- Outer band of an exhaust clamp; draws three arcs onto a flange pair.
- Datum: ring centre, screw at the bottom.
- Arcs: 108° each, outside radius 51.5 mm. The top one is centred on the datum; the others are turned 114.7° either way, their centres 0.7 mm outward and 1.1 mm down.
- The band flexes at the two upper gaps, 12° outward per side, and can lift off the arcs for 28 mm beside each gap. It must spring back.
- Two cross pins, 12.5 × 19.4 mm, ends chamfered 1.3 mm, 21.9 mm either side and 56.6 mm down. They turn freely and must not fall out when the screw is away.
- M6 screw through both pins, swivelling 6° and 8°. Its 10 mm head spans 3.3 to 9.3 mm outside the left pin's axis.
- Screw pull 5 kN.
- 600 °C, road salt.
- Room along the pipe: 24 mm.
- 200,000 a year.

The band must be thin enough to flex and strong enough for 5 kN. I take A-286 strip, 20 × 1.2 mm, age-hardened to a proof stress of about 650 MPa. The ring then carries 5000 / 24 = 208 MPa, and 12° spread over the free length of about 63 mm strains it only 0.2 %.

A strip former makes it in one length from slit coil. Each end leaves the ring on a tangent, curls round its pin with a 12.8 mm bore, and runs back to lie on the ring as a tail, which is spot welded. So both sides of the loop carry the pin.

Round-ended windows, 6.8 × 8.5 mm, let the screw through and let it swivel. The left outer one is 10.6 × 12.4 mm for the head; the strips beside it keep 11.3 mm², or 443 MPa if they took the whole pull. Both edges of each loop are pinched inward over the pin's chamfers to keep it in.

The 600 °C decides the alloy. Half-hard 301 has a proof stress of 760 MPa, but that is a cold value; at that heat the temper fades, and 18/8 stainless creeps until it breaks in 10,000 hours at about 130 MPa, while the ring carries 208 MPa. A-286 carries over 300 MPa for as long, enough for the ring, and for the strips beside the head's window as long as they take no more than two thirds of the pull. Its cold proof stress of about 650 MPa still lets the band spring back from 0.2 %, which is about 400 MPa.

The coil comes solution-treated. The loops are curled and the tails welded while it is soft, then the band is aged for 16 hours at about 720 °C, before the pins go in, as that heat would soften cold-drawn pins. The edges are pinched last, over the pins; at 650 MPa they yield sooner than half-hard 301 would.

The screw carries the same 5 kN on 20.1 mm², or 249 MPa, and the left pin bends with about 200 MPa. Ordinary stainless creeps there too, so I ask the designers of the screw and the pins for age-hardened A-286 as well.

CAD program (FreeCAD, mm):

```python
"""Strap. Both edges of each loop are pinched in over the trunnion's chamfers."""

from math import cos, radians, sin
import FreeCAD as App
import Part
from FreeCAD import Vector

RING_R = 51.5  # inside of the strap, over each segment
STRAP_T = 1.2  # A-286 strip, age-hardened once the loops are curled and the tails welded
STRAP_W = 20
GAP_FLAT = 1.3  # the strap is straight in the middle of each small gap
RING_END = 26.5  # degrees from the opening, where the strap leaves the segment
RUN = 5.8  # straight from there to the loop
LOOP_R = 6.4  # inside of a loop
LEG_LEAN = 7  # of the leg that runs back from the loop, off upright
KNEE_R = 7  # reverse bend from leg to tail
LAP_AT = 38.5  # degrees from the opening, where the tail meets the ring
LAP_TURN = 8  # it follows the ring so far, under two rows of welds
TAIL_TIP = 5  # and ends straight
LAP_GAP = 0.02  # between tail and ring
WINDOW_W = 6.8
WINDOW_L = 8.5
HEAD_WINDOW_W = 10.6  # the left leg's passes the head
HEAD_WINDOW_L = 12.4
HEAD_WINDOW_UP = 0.3  # its middle, above the screw's axis
PINCH_AT = 35  # degrees above the screw's axis
PINCH_R = 3
PINCH_DEPTH = 1.4
PINCH_W = 1.6  # in from each edge, at 45 degrees like the trunnion's chamfer
SEGMENT_ARC = 108
SEGMENT_GAP = 6.7
SEGMENT_STEP = SEGMENT_ARC + SEGMENT_GAP
CROWN_TURN = SEGMENT_STEP / 2
JAW_TURN = 180 - CROWN_TURN - RING_END
LOOP_TURN = 270 - RING_END - LEG_LEAN
KNEE_TURN = 90 - LEG_LEAN - LAP_AT
LOOP_REACH = RING_R + STRAP_T + LOOP_R
LAP_R = RING_R + STRAP_T + LAP_GAP
KNEE_SHIFT = LOOP_R + STRAP_T + KNEE_R  # from the loop's centre to the knee's, across the leg


def turned(x, z, angle):
    """The point (x, 0, z), turned about the Y axis."""
    a = radians(angle)
    return Vector(x * cos(a) + z * sin(a), 0, z * cos(a) - x * sin(a))


FROM_LAP = turned(-RUN, -LOOP_REACH, LAP_AT - RING_END)  # the loop's centre, with the lap's start on -z
LEG = (KNEE_SHIFT * cos(radians(KNEE_TURN)) - FROM_LAP.z - LAP_R - STRAP_T - KNEE_R) / sin(radians(KNEE_TURN))
LAND = -FROM_LAP.x - KNEE_SHIFT * sin(radians(KNEE_TURN)) - LEG * cos(radians(KNEE_TURN))  # straight from knee to lap
JAW_CENTRE = turned(GAP_FLAT, 0, CROWN_TURN)
LOOP = JAW_CENTRE + turned(-RUN, -LOOP_REACH, -RING_END)


def strip_face(out):
    """Start, then middle and end of each arc and straight in turn, along one face of the strip."""
    x, z, heading = 0, RING_R + out, 0
    points = [Vector(x, -STRAP_W / 2, z)]
    for size, turn in (  # radius and turn of an arc, or length of a straight
        (RING_R + out, -CROWN_TURN),
        (GAP_FLAT, 0),
        (RING_R + out, -JAW_TURN),
        (RUN, 0),
        (LOOP_R + STRAP_T - out, LOOP_TURN),
        (LEG, 0),
        (KNEE_R + out, -KNEE_TURN),
        (LAND, 0),
        (LAP_R + STRAP_T - out, LAP_TURN),
        (TAIL_TIP, 0),
    ):
        step = 2 * size * sin(radians(abs(turn) / 4)) if turn else size / 2
        for _ in range(2):
            direction = radians(heading + turn / 4)
            x += step * cos(direction)
            z += step * sin(direction)
            heading += turn / 2
            points.append(Vector(x, -STRAP_W / 2, z))
    return points


def strip_edges(points):
    """Straights and arcs by turns, starting with a straight."""
    edges = []
    for i in range(0, len(points) - 1, 2):
        if i % 4 == 0:
            edges.append(Part.makeLine(points[i], points[i + 2]))
        else:
            edges.append(Part.Arc(points[i], points[i + 1], points[i + 2]).toShape())
    return edges


def make_crown():
    """The arc over the top, between the two small gaps."""
    inner, outer = strip_face(0), strip_face(STRAP_T)  # the two faces of the strip
    a, b = inner[2], outer[2]
    c, d = Vector(-b.x, b.y, b.z), Vector(-a.x, a.y, a.z)
    wire = Part.Wire([
        Part.Arc(d, inner[0], a).toShape(),
        Part.makeLine(a, b),
        Part.Arc(b, outer[0], c).toShape(),
        Part.makeLine(c, d),
    ])
    return Part.Face(wire).extrude(Vector(0, STRAP_W, 0))


def make_side_blank():
    """The right side as formed, from the crown to the tail's tip, before the loop is pinched."""
    inner = strip_face(0)[2:]
    outer = strip_face(STRAP_T)[:1:-1]  # back from the tip
    edges = strip_edges(inner)
    edges.append(Part.makeLine(inner[-1], outer[0]))
    edges.extend(strip_edges(outer))
    edges.append(Part.makeLine(outer[-1], inner[0]))
    return Part.Face(Part.Wire(edges)).extrude(Vector(0, STRAP_W, 0))


def make_slot(x, z, length, width, depth):
    """An upright slot about (x, 0, z), cut along X."""
    r = width / 2
    half = length / 2 - r
    a = Vector(x, -r, z - half)
    b = Vector(x, -r, z + half)
    c = Vector(x, r, z + half)
    d = Vector(x, r, z - half)
    wire = Part.Wire([
        Part.makeLine(a, b),
        Part.Arc(b, Vector(x, 0, z + length / 2), c).toShape(),
        Part.makeLine(c, d),
        Part.Arc(d, Vector(x, 0, z - length / 2), a).toShape(),
    ])
    return Part.Face(wire).extrude(Vector(depth, 0, 0))


def make_punch(radius):
    """A cone into the right loop's front edge."""
    reach = LOOP_R + STRAP_T + PINCH_R - PINCH_DEPTH
    angle = radians(180 - PINCH_AT)
    centre = Vector(LOOP.x + reach * cos(angle), -STRAP_W / 2, LOOP.z + reach * sin(angle))
    axis = Vector(0, 1, 0)
    cone = Part.makeCone(radius, radius - PINCH_W, PINCH_W, centre, axis)
    return cone.rotated(centre, axis, 180)  # its seam faces away from the loop


dent = make_punch(PINCH_R)
bulge = make_punch(PINCH_R + STRAP_T).common(
    Part.makeCylinder(
        LOOP_R + STRAP_T / 2,
        4 * PINCH_W,
        Vector(LOOP.x, -STRAP_W / 2 - 2 * PINCH_W, LOOP.z),
        Vector(0, 1, 0),
    )
)
dents = [dent, dent.mirror(Vector(0, 0, 0), Vector(0, 1, 0))]
bulges = [bulge, bulge.mirror(Vector(0, 0, 0), Vector(0, 1, 0))]

right = make_side_blank().multiFuse(bulges).removeSplitter().cut(dents)
left = right.mirror(Vector(0, 0, 0), Vector(1, 0, 0))
strap = make_crown().multiFuse([right, left])

window = make_slot(-RING_R, LOOP.z, WINDOW_L, WINDOW_W, 2 * RING_R)
head_window = make_slot(-LOOP.x, LOOP.z + HEAD_WINDOW_UP, HEAD_WINDOW_L, HEAD_WINDOW_W, -2 * LOOP_R)

result = strap.cut(window).cut(head_window).removeSplitter()
Part.show(result)
```
